- A handhold on the left of a 97 kg robot, by which one person steadies it while it hangs from a hoist. It isn't a lifting point.
- It is fixed to the rear face of an upright bulkhead, 25 mm thick. Datum: the bulkhead's left edge and its foot.
- Four M4 screws come through the bulkhead from the front, 10 mm inside that edge, at heights of 12, 31, 50 and 69 mm.
- A box stands 7 mm behind the bulkhead's rear face, up to 37 mm high. Nothing may touch it.
- The grip must lie outside the bulkhead's edge and higher than 50 mm, where a hand reaches it above the wheel.
- The left front flipper swings up in front of the grip. When it is upright, its track stands 16 to 24 mm ahead of the plane of the bulkhead's rear face.
- Load: 200 N by hand, in any direction.
- Outdoors, in rain.
- 40 a year.

Only 7 mm is free behind the bulkhead, so the handle is a flat plate of 6 mm, which leaves 1 mm to the box. Nuts wouldn't fit there. The four M4 threads are therefore in the plate itself, and 30 mm screws reach 5 mm into them.

A laser cuts the outline and the grip's opening in one go. The threads follow, in a jig, then the rounding of the edges, and last the anodising, which 7075 needs in the rain. A warning is printed in black into the fresh anodised layer before it is sealed, so that it lasts outdoors. The plate runs 98 mm out past the bulkhead's edge and rises to 148 mm above its foot. The opening is 25 × 81 mm, with an 8 mm bar on each side.

The worst pull is square to the plate. At the opening's lower end, 200 N × 41 mm on both rounded bars gives 8,200/91.6 = 90 MPa. If one bar took it all, it would see 179 MPa. 7075-T6 yields near 500 MPa, so the thin plate is enough.

The laser leaves sharp edges, which could cut a hand that pulls with 200 N. They are therefore rounded by 1 mm on both faces, round the opening and the whole outline. This takes the two bars' section modulus from 96 to 91.6 mm³, which the stresses above allow for.

The upright flipper leaves only 16 to 24 mm in front of the grip, and can crush the fingers there. The plate therefore bears a warning: the triangle for crushed hands and, in two lines, "Lower the front flippers, press stop, then take hold". It stands below the opening, as the bars are too narrow, and on the rear face, which the flipper doesn't hide. With capitals 4 mm high it takes about 80 × 12 mm, and fits between the top of the box, at 37 mm, and the plate's edge beside the bars, at 54 mm. It only warns: nothing on the plate keeps the flipper away.

The model, in build123d:

```python
"""Handle. x points to the rear and z up; the bulkhead's left edge lies at y = -110, its foot at z = 280 and its rear face at x = -79."""

from build123d import *

CASE_Y = 110
BASE_TOP = 280
BULKHEAD_X = (-104, -79)
BULKHEAD_TOP = 361
HANDLE_T, HANDLE_SCREWS = 6, [(-100, 292 + 19 * k) for k in range(4)]
X = Vector(1, 0, 0)
Z = Vector(0, 0, 1)
DOWN = (Align.CENTER, Align.CENTER, Align.MAX)
CUT = Mode.SUBTRACT


def at(point, way=Z):
    """A place whose z points along way: out of a hole, or toward a screw's head."""
    return Location(Plane(origin=point, z_dir=way))


def outline(points, radius=0):
    """A polygon; a point's third value, or else radius, rounds its corner."""
    twice_area = sum(a[0] * b[1] - a[1] * b[0] for a, b in zip(points, points[1:] + points[:1]))
    with BuildSketch() as sketch:
        Polygon(*[p[:2] for p in points][::1 if twice_area > 0 else -1], align=None)
        for p in points:
            if r := p[2] if len(p) > 2 else radius:
                fillet(sketch.vertices().sort_by_distance((p[0], p[1], 0))[0], r)
    return sketch.sketch


def oblong(x0, x1, y0, y1, radius=0):
    return outline([(x0, y0), (x1, y0), (x1, y1), (x0, y1)], radius)


def layer(sketch, z0, z1, mode=Mode.ADD, plane=Plane.XY):
    """Extrudes the sketch from z0 to z1 above the plane."""
    extrude(plane.offset(z0) * sketch, amount=z1 - z0, dir=plane.z_dir, mode=mode)


def drill(places, d, depth):
    with Locations(*places):
        Cylinder(d / 2, depth, align=DOWN, mode=CUT)


ALONG_X = Plane.YZ  # sketches on it read (y, z)


def on_bulkhead(x):
    return [at((x, y, z), -X) for y, z in HANDLE_SCREWS]


x = BULKHEAD_X[1]
with BuildPart() as handle:
    layer(outline([(-90, BASE_TOP + 2, 4), (-208, BASE_TOP + 2, 32), (-208, 428, 12), (-167, 428, 12), (-167, 334, 4), (-CASE_Y, 334, 4), (-CASE_Y, BULKHEAD_TOP - 3, 4), (-90, BULKHEAD_TOP - 3, 4)]), x, x + HANDLE_T, plane=ALONG_X)
    layer(oblong(-200, -175, 336, 417, 6), x, x + HANDLE_T, CUT, ALONG_X)  # below it, a warning is printed on the rear face
    for face in (0, -1):  # front and rear: no sharp edge for the hand
        fillet(handle.edges().group_by(Axis.X)[face], 1)
    drill(on_bulkhead(x), 4, HANDLE_T)

result = handle.part
```
